- Part of a walking exoskeleton, 50 a year: it carries the right shin cuff on the shank tube, slides over 20 mm of height and swings 90° forward to let the leg in.
- Datum: the tube's axis, at the height of the locking pin. The wearer's leg is on the inner side.
- It runs on a sleeve 33.8 mm across and 61.8 mm long, whose upper edge lies 21 mm above the datum at the highest setting and 41 mm at the lowest. A fixed collar follows below.
- A sprung plunger locks it from the outer side: M12 thread 10.5 mm long, shoulder 28 mm from the axis, 8 mm pin.
- The cuff's plate bolts on with its rear face 84 mm in front of the axis. Its two M5 screws are 34 and 46 mm inward and 9.5 mm up.
- The plate pulls forward with up to 910 N, as far as 89 mm inward.

The pull acts up to 89 mm off the tube, so the arm bends hard: where its fore-and-aft leg meets the ring, the lever is 84 mm and the moment 76 N m. A section 12 mm thick and 22 mm high has 528 mm³, which gives 145 MPa, and 3 MPa of tension on top. 7075 yields at 503. The piece is milled from a block, so ring and arm are one.

Travel and sleeve leave 41.8 mm for the ring; it is 41 mm high, as long a guide as fits. Its bore is 34 mm with a lead-in at each end, and its wall 3.5 mm.

A boss 19 mm wide reaches out to 28 mm and gives the M12 thread its length. The arm sits flush with the ring's top, which puts it at the screws' height. Where it leaves the ring, the corners have 8.5 mm radii. The M5 threads go through the full 12 mm.

The model, in FreeCAD:

```python
"""Right shin cuff arm."""

import math
import FreeCAD as App
import Part
from FreeCAD import Vector


def polar(radius, *angles):
    return [(radius * math.cos(math.radians(a)), radius * math.sin(math.radians(a))) for a in angles]


SHIN_SLEEVE_D = 34
SHIN_RING_D = 41
LATCH_BOSS, LATCH_BOSS_W, LATCH_THREAD = 28, 19, (12, 10.5)
CUFF_ARM_T = 12
SHIN_RING_H, SHIN_ARM_H, SHIN_ARM_FRONT, SHIN_ARM_END = 41, 22, -84, -52
SHIN_RISE = (SHIN_RING_H - SHIN_ARM_H) / 2
SHIN_PLATE_SCREWS = (-34, -46)


def left_of(way):
    return Vector(-way.y, way.x, 0)


def beside(path, by):
    """The path that runs `by` to the left of this one."""
    start, corner, end, radius = path
    u, v = (corner - start).normalize(), (end - corner).normalize()
    turn = math.copysign(1, u.cross(v).z)
    return (start + left_of(u) * by, corner + left_of(u + v) * (by / (1 + u.dot(v))), end + left_of(v) * by, radius - by * turn)


def trail(start, corner, end, radius):
    """The lines and the arc of a path."""
    u, v = (corner - start).normalize(), (end - corner).normalize()
    half = u.getAngle(v) / 2
    reach = radius * math.tan(half)
    a, b = corner - u * reach, corner + v * reach
    top = corner + (v - u).normalize() * (radius / math.cos(half) - radius)
    return [Part.LineSegment(start, a).toShape(), Part.Arc(a, top, b).toShape(), Part.LineSegment(b, end).toShape()]


def strip(path, thickness):
    """The section of a sheet that is bent along a path."""
    a, b = beside(path, thickness / 2), beside(path, -thickness / 2)
    edges = trail(*b)
    edges.append(Part.LineSegment(b[2], a[2]).toShape())
    edges += trail(a[2], a[1], a[0], a[3])
    edges.append(Part.LineSegment(a[0], b[0]).toShape())
    return Part.Face(Part.Wire(edges))


def tube_seat(height, bore):
    """The bore of a piece that sits on a leg tube, with a lead-in at each end."""
    r, lead = bore / 2, 0.5
    return [
        Part.makeCylinder(r, height, Vector(0, 0, -height / 2)),
        Part.makeCone(r + lead, r, lead, Vector(0, 0, -height / 2)),
        Part.makeCone(r, r + lead, lead, Vector(0, 0, height / 2 - lead)),
    ]


def bossed_ring(d, flank, boss, width, z):
    """The outline of a sleeve on a leg tube, with a boss for dog-point screws or a plunger."""
    a, b = [Vector(x, y, z) for x, y in polar(d / 2, flank, -flank)]
    arc = Part.Arc(a, Vector(-d / 2, 0, z), b).toShape()
    sides = Part.makePolygon([b, Vector(boss, -width / 2, z), Vector(boss, width / 2, z), a])
    return Part.Face(Part.Wire([arc] + sides.Edges))


def cuff_ring(height, d, boss, width, z=0):
    return bossed_ring(d, 53, boss, width, z - height / 2).extrude(Vector(0, 0, height))


def cuff_arm(ring, path, height, d):
    arm = ring.fuse(strip(path, CUFF_ARM_T).extrude(Vector(0, 0, height))).removeSplitter()
    roots = []
    for e in arm.Edges:
        c = e.CenterOfMass
        upright = isinstance(e.Curve, (Part.Line, Part.LineSegment)) and abs(e.BoundBox.ZLength - height) < 0.01
        if upright and abs(math.hypot(c.x, c.y) - d / 2) < 0.01 and c.x < 5 and c.y < -1:
            roots.append(e)
    return arm.makeFillet(8.5, roots)


side = -1

middle = SHIN_ARM_FRONT + CUFF_ARM_T / 2
bottom = SHIN_RISE - SHIN_ARM_H / 2
path = (Vector(-4, -8, bottom), Vector(-8, middle, bottom), Vector(SHIN_ARM_END, middle, bottom), 20)

ring = cuff_ring(SHIN_RING_H, SHIN_RING_D, LATCH_BOSS, LATCH_BOSS_W)
arm_ring = cuff_ring(SHIN_ARM_H, SHIN_RING_D, LATCH_BOSS, LATCH_BOSS_W, SHIN_RISE)
p = ring.fuse(cuff_arm(arm_ring, path, SHIN_ARM_H, SHIN_RING_D)).removeSplitter()

for tool in tube_seat(SHIN_RING_H, SHIN_SLEEVE_D):
    p = p.cut(tool)
p = p.cut(Part.makeCylinder(LATCH_THREAD[0] / 2, LATCH_BOSS, Vector(0, 0, 0), Vector(1, 0, 0)))
for x in SHIN_PLATE_SCREWS:
    p = p.cut(Part.makeCylinder(5 / 2, CUFF_ARM_T, Vector(x, SHIN_ARM_FRONT, SHIN_RISE), Vector(0, 1, 0)))
p = p.removeSplitter()
if side < 0:
    p = p.mirror(Vector(0, 0, 0), Vector(1, 0, 0))

result = p
Part.show(result)
```
